A metal block, 38 × 72 mm in section, stands in a notch of the wall between a gear room full of grease and a dry belt room. Round all four sides of the block runs a groove 4.4 mm wide and 2.5 mm deep. One 72 mm side rests on the notch's floor, and the other three sides have 0.3 mm of gap; the seal has to close all four against grease without pressure, and go on over the block's end. Need: 400 a year.

The seal is a rectangular frame, laser-cut from 3 mm NBR sheet, which resists grease and needs no mould. A moulded ring or cord would need a tool or a glued joint.

The frame stands 0.6 mm proud of the floor side and 0.9 mm proud of the other three, so each side is squeezed by 0.6 mm, 18 to 19% of its height. The sheet is 1.4 mm narrower than the groove, and the rubber bulges into that room; it fills about 85% of the space. Its opening is 33 × 67 mm, the size of the groove's floor, so it lies there without slack. To pass over the block it stretches from 200 to 220 mm round, or 10%, which NBR takes easily.

The model, in build123d:

```python
"""Pinion block seal."""

import math
from build123d import *

CUT = Mode.SUBTRACT


def slab(points, z0, z1, at=Location(), r=0.0, taper=0.0, mode=Mode.ADD):
    """Extrudes a polygon with corners of radius r from z0 to z1 of at."""
    with BuildSketch(Plane(at * Pos(0, 0, z0))) as outline:
        with BuildLine():
            Polyline(*points, close=True)
        make_face()
        if r:
            fillet(outline.vertices(), r)
    extrude(outline.sketch, amount=abs(z1 - z0), dir=Plane(at).z_dir * math.copysign(1, z1 - z0), taper=taper, mode=mode)


def rect(x0, x1, y0, y1):
    return [(x0, y0), (x1, y0), (x1, y1), (x0, y1)]


BLOCK_Y = (89, 127)
BLOCK_W = 36
NOTCH_GAP = 0.3
FRAME_T = 3
FRAME_DEEP = 2.5
FRAME_SQUEEZE = 0.6

(low, high), out = BLOCK_Y, NOTCH_GAP + FRAME_SQUEEZE
with BuildPart() as frame:
    slab(rect(low - FRAME_SQUEEZE, high + out, -BLOCK_W - out, BLOCK_W + out), 0, FRAME_T)
    slab(rect(low + FRAME_DEEP, high - FRAME_DEEP, FRAME_DEEP - BLOCK_W, BLOCK_W - FRAME_DEEP), 0, FRAME_T, mode=CUT)

result = frame.part
```
